- Pressure body of a hand-worked DN150 gate valve, 3,000 a year. Datum: bore axis meets stem axis; x along the pipe, z up.
- Pipes: faces at x = ±133.5; flanges 285 mm, at least 19 thick, 8 holes of 23 on a 240 circle, straddling the centre line. Nominal bore 150.
- Gate: rubber-faced wedge, faces 10° from vertical, seating at x = ±27 on the axis and up to z = 85. It also seals on the bore's floor and lifts 152 mm. Its wings reach y = ±86.
- Guide shoes on the gate: channels 13 mm wide, open outward, with their floors at y = ±74.
- Bonnet: rests at z = 187.5 on four M16 bolts at (±82, ±77). Its rubber bead needs a groove 10 wide and 2.5 deep, of middle radius 76 about y = ±31, with straight sides.
- One G1/2 gauge tapping beside the gate.
- Loads: 41.4 bar test; 36.6 kN across the shut gate; 32 kN per bonnet bolt.
- Water to 80 °C. It must stand upright unaided.

The shape is hollow, pressurised and needed by the thousand, so it is sand cast in ductile iron, parted on the plane through bore and stem. Rubber on the gate forgives a cast surface, so seats, floor and guide ribs stay unmachined. The flange faces, holes, stops, groove and tapping are cut.

The barrel's wall is 9 mm: 4.14 × 75/9 = 35 MPa of hoop stress at test. The flatter neck is worked harder, and its peak stress must be proved by test.

The ribs are 10 mm thick with tips at y = ±76, which leaves the shoes 1.5 mm on each flank and 2 mm at the tip before coating. Four stops, 2.5 mm high round the bolts, carry the bonnet iron to iron, so bolt torque cannot crush the bead.

The pipe flanges are 23 mm thick at the sides and thicken to 26 at the parting plane for draft. Feet 122 mm wide let the body stand. Webs 14 mm thick tie the pipe flanges to the top flange.

The model, in CadQuery:

```python
"""Body."""

import math
import cadquery as cq

DRAFT, ROUND = 1.2, 3  # of the sand castings
SLOPE = math.tan(math.radians(DRAFT))
AXIS_Z = 147  # the bore's axis above the feet
BORE, FACE_TO_FACE = 150, 267  # DN150 full bore
WALL = 9
FLANGE_D, FLANGE_T = 285, 23  # pipe flanges: EN 1092-2 PN16 DN150, flat face
PIPE_PCD, PIPE_HOLE, PIPE_HOLES = 240, 23, 8  # drilled to EN 1092-2 PN16 DN150
MOUTH_D, MOUTH_DEPTH = 153, 22
FOOT_W = 122  # a full-width sole, which stands at 10 degrees with the gate open
NECK = [(-66, 32, 40, 24), (-20, 45, 85, 33), (25, 55, 98, 32), (75, 60, 99.5, 42), (125, 64, 100, 49), (172, 66, 111, 60)]  # z, half length, half width, corner radius
PAD_Y, PAD_W, PAD_LOW, PAD_TOP = 102, 52, -26, 120
WEB_T = 14
BODY_TOP, TOP_T = 185, 16
JOINT_CORNERS = [(106, 89, 18), (41, 147, 36)]  # bonnet joint: x, y, radius
BOLT_X, BOLT_Y, BOLT_HOLE = 82, 77, 17.5
NUT_SEAT_R, NUT_SEAT_OFF = 62.5, 33  # back faces for the bonnet nuts
PLUG_X, BOSS_D, BOSS_Y = -67, 46, 93
PLUG_THREAD = 20.955
CHAMBER = (54, 90, 38)  # half length, half width, corner radius
SEAT_HALF, SEAT_ANGLE, SEAT_TOP = 27, 10, 87  # sloping seats
RUN_OUT = 42  # angle at which the chamber's sides leave the floor of the bore
GUIDE_T, GUIDE_Y = 10, 76  # guide ribs
BOLTS = [(sx * BOLT_X, sy * BOLT_Y) for sx, sy in ((1, 1), (-1, 1), (-1, -1), (1, -1))]
JOINT_GAP = 2.5
STOP_D = 36
GROOVE_R, GROOVE_Y, GROOVE_W, GROOVE_DEPTH = 76, 31, 10, 2.5  # middle line: two half circles about y = +-GROOVE_Y


def mirrored(points):
    """The corners of an outline that is symmetric left and right, from those of its right half."""
    return points + [(-x, y) for x, y in points[::-1] if x]


def quartered(points):
    """The same for one that is symmetric about both axes, from its first quarter."""
    half = mirrored(points)
    return half + [(x, -y) for x, y in half[::-1] if y]


def rounded(corners):
    """The outline with these corners (x, y, radius) in its first quarter, and their mirror images."""
    points = [cq.Vector(x, y, 0) for x, y in quartered([c[:2] for c in corners])]
    face = cq.Face.makeFromWires(cq.Wire.makePolygon(points, close=True))
    for x, y, radius in corners:
        face = face.fillet2D(radius, [v for v in face.Vertices() if math.dist((abs(v.X), abs(v.Y)), (x, y)) < 0.01])
    return face.outerWire()


def round_all(outline, radius):
    """The face within an outline, with all its corners rounded."""
    face = cq.Face.makeFromWires(outline.val())
    return face.fillet2D(radius, face.Vertices())


def tapered(outline, depth, taper):
    """The solid from an upright outline to its offset, which lies at that depth along y."""
    end = outline.offset2D(-abs(depth) * math.tan(math.radians(taper)), "intersection")[0]
    return cq.Workplane(obj=cq.Solid.makeLoft([outline, end.moved(cq.Location((0, depth, 0)))]))


def oblong(a, b, radius):
    """A rounded oblong of half sizes a and b, whose long sides draw from y = 0."""
    return rounded([(a + b * SLOPE, 0, 100), (a, b, radius)])


def joint_outline():
    """The eight-sided bonnet joint; each square side draws from its middle."""
    (x1, y1, _), (x2, y2, _) = JOINT_CORNERS
    return rounded([(x1 + y1 * SLOPE, 0, 200), *JOINT_CORNERS, (0, y2 + x2 * SLOPE, 200)])


def half_space(origin, normal):
    """A block that stands on the plane, on the side of its normal."""
    return cq.Workplane(cq.Plane(origin, normal=normal)).rect(1000, 1000).extrude(500)


def both_halves(part):
    """The half of the part at y < 0, and its mirror image."""
    half = part.intersect(half_space((0, 0, 0), (0, -1, 0)))
    return half.union(half.mirror("XZ"))


def join(body, other, radius):
    """Fuses the two and rounds the new edges, where they meet."""
    old = cq.Compound.makeCompound(body.edges().vals() + other.edges().vals())
    skin = cq.Compound.makeCompound(other.faces().vals())

    def is_new(edge):
        middle = cq.Vertex.makeVertex(*edge.positionAt(0.5).toTuple())
        return middle.distance(skin) < 0.01 and middle.distance(old) > 0.001

    return body.union(other).edges().filter(is_new).fillet(radius)


def seat_x(z):
    return SEAT_HALF + z * math.tan(math.radians(SEAT_ANGLE))


def pipe_flange():
    face = FACE_TO_FACE / 2
    w = FOOT_W / 2
    z = -math.sqrt((FLANGE_D / 2) ** 2 - w**2)  # where the foot leaves the rim
    outline = (
        cq.Workplane("YZ", origin=(face, 0, 0))
        .moveTo(-w, z)
        .lineTo(-w, -AXIS_Z)
        .lineTo(w, -AXIS_Z)
        .lineTo(w, z)
        .threePointArc((0, FLANGE_D / 2), (-w, z))
        .close()
    )
    disc = cq.Solid.extrudeLinear(round_all(outline, ROUND + 1), cq.Vector(-2 * FLANGE_T, 0, 0))
    flange = (
        cq.Workplane(obj=disc)
        .intersect(half_space((face - FLANGE_T, -FLANGE_D / 2, 0), (1, SLOPE, 0)))
        .faces("<X")
        .edges()
        .fillet(ROUND)
    )
    return both_halves(flange)


def side_pad():
    w = PAD_W / 2
    outline = (
        cq.Workplane("XZ", origin=(0, -PAD_Y, 0))
        .moveTo(-w, PAD_TOP - 7)
        .lineTo(-w, PAD_LOW)
        .lineTo(w, PAD_LOW)
        .lineTo(w, PAD_TOP - 7)
        .threePointArc((0, PAD_TOP), (-w, PAD_TOP - 7))
        .close()
    )
    return tapered(round_all(outline, 8).outerWire(), 44, -38).faces("<Y").edges().fillet(5)


def neck():
    """The neck and its flange, whose underside draws from y = 0."""
    flange = (
        cq.Workplane("XY")
        .add(joint_outline())
        .toPending()
        .extrude(2 * TOP_T)
        .translate((0, 0, BODY_TOP - 2 * TOP_T))
        .intersect(half_space((0, -BOLT_Y, BODY_TOP - TOP_T - 1.8), (0, SLOPE, 1)))
        .faces("<Z")
        .edges()
        .fillet(2)
    )
    tube = cq.Solid.makeLoft([oblong(*sizes).moved(cq.Location((0, 0, z))) for z, *sizes in NECK])
    return both_halves(join(cq.Workplane(obj=tube), flange, 4))


def body_outside():
    inner = FACE_TO_FACE / 2 - FLANGE_T / 2
    barrel = (
        cq.Workplane("XY")
        .cylinder(2 * inner, BORE / 2 + WALL)
        .rotate((0, 0, 0), (0, 1, 0), 90)
        .rotate((0, 0, 0), (1, 0, 0), 20)
    )
    body = join(neck(), barrel, 18)
    for turn in (0, 180):
        body = join(body, side_pad().rotate((0, 0, 0), (0, 0, 1), turn), 6)
        body = join(body, pipe_flange().rotate((0, 0, 0), (0, 0, 1), turn), 7)
    # webs from the pipe flanges up to the top flange
    edge, under = JOINT_CORNERS[0][0] - 2, BODY_TOP - TOP_T
    web = (
        cq.Workplane("XZ")
        .polyline(mirrored([(inner, BORE / 2), (inner, FLANGE_D / 2 - 3), (edge, under - 10), (edge, under + 2)]))
        .close()
        .val()
    )
    body = join(body, tapered(web, -WEB_T / 2, 3).union(tapered(web, WEB_T / 2, 3)), 1.5)
    # boss for the plug
    root = BOSS_D / 2 + 20 * math.tan(math.radians(8))
    boss = cq.Solid.makeCone(BOSS_D / 2, root, 20, cq.Vector(PLUG_X, -BOSS_Y, 0), cq.Vector(0, 1, 0))
    return join(body, cq.Workplane(obj=boss), ROUND)


def body_room(past=0):
    """The waterway and the wedge's chamber, drawn on past the three faces."""
    a, b, radius = CHAMBER
    top = BODY_TOP + past
    # seen along the bore: its floor, two tangents that rise from it, and upright sides
    run_out = math.radians(RUN_OUT)
    half = b + 1
    y, z = BORE / 2 * math.sin(run_out), -BORE / 2 * math.cos(run_out)
    knee = z + (half - y) * math.tan(run_out)
    gate = (
        cq.Workplane("YZ", origin=(-2 * a, 0, 0))
        .moveTo(-y, z)
        .threePointArc((0, -BORE / 2), (y, z))
        .lineTo(half, knee)
        .lineTo(half, top)
        .lineTo(-half, top)
        .lineTo(-half, knee)
        .close()
        .extrude(4 * a)
    )
    side = [(seat_x(-BORE / 2 - 1), -BORE / 2 - 1), (seat_x(SEAT_TOP), SEAT_TOP), (a + 3, SEAT_TOP + 18), (a + 3, top)]
    seats = cq.Workplane("XZ", origin=(0, 2 * b, 0)).polyline(mirrored(side)).close().extrude(4 * b)
    section = rounded([(a + b * SLOPE, 0, 100), (a, b, radius), (GUIDE_T / 2, b, 2.5), (GUIDE_T / 2, GUIDE_Y, 2)])
    chamber = cq.Workplane("XY").add(section).toPending().extrude(BORE + top).translate((0, 0, -BORE))
    bore = cq.Workplane("XY").cylinder(FACE_TO_FACE + 2 * past, BORE / 2).rotate((0, 0, 0), (0, 1, 0), -90)
    return gate.intersect(seats).intersect(chamber).union(bore)


body = body_outside().cut(body_room(10))
for s in (1, -1):
    face = cq.Plane((s * FACE_TO_FACE / 2, 0, 0), (0, 1, 0), (s, 0, 0))
    body = body.cut(cq.Workplane(face).circle(MOUTH_D / 2).extrude(-MOUTH_DEPTH))
    body = body.cut(
        cq.Workplane(face)
        .polarArray(PIPE_PCD / 2, 180 / PIPE_HOLES, 360, PIPE_HOLES)
        .circle(PIPE_HOLE / 2)
        .extrude(-(FLANGE_T + 6))
    )

joint = cq.Workplane("XY", origin=(0, 0, BODY_TOP))
body = body.union(joint.pushPoints(BOLTS).circle(STOP_D / 2).extrude(JOINT_GAP))
body = body.cut(
    cq.Workplane("XY", origin=(0, 0, BODY_TOP + JOINT_GAP))
    .pushPoints(BOLTS)
    .circle(BOLT_HOLE / 2)
    .extrude(-(JOINT_GAP + TOP_T + 2))
)

# a band round the joint's opening
floor = cq.Workplane("XY", origin=(0, 0, BODY_TOP - GROOVE_DEPTH))
outer, inner = 2 * GROOVE_R + GROOVE_W, 2 * GROOVE_R - GROOVE_W
groove = floor.slot2D(2 * GROOVE_Y + outer, outer, 90).extrude(GROOVE_DEPTH + JOINT_GAP)
groove = groove.cut(floor.slot2D(2 * GROOVE_Y + inner, inner, 90).extrude(GROOVE_DEPTH + JOINT_GAP))
body = body.cut(groove)

body = body.cut(
    cq.Workplane("XY", origin=(0, 0, BODY_TOP - TOP_T))
    .rarray(2 * (BOLT_X + NUT_SEAT_OFF), 2 * (BOLT_Y + NUT_SEAT_OFF), 2, 2)
    .circle(NUT_SEAT_R)
    .extrude(-8)
)
body = body.cut(cq.Workplane("XZ", origin=(PLUG_X, -BOSS_Y, 0)).circle(PLUG_THREAD / 2).extrude(-30))

result = body
```
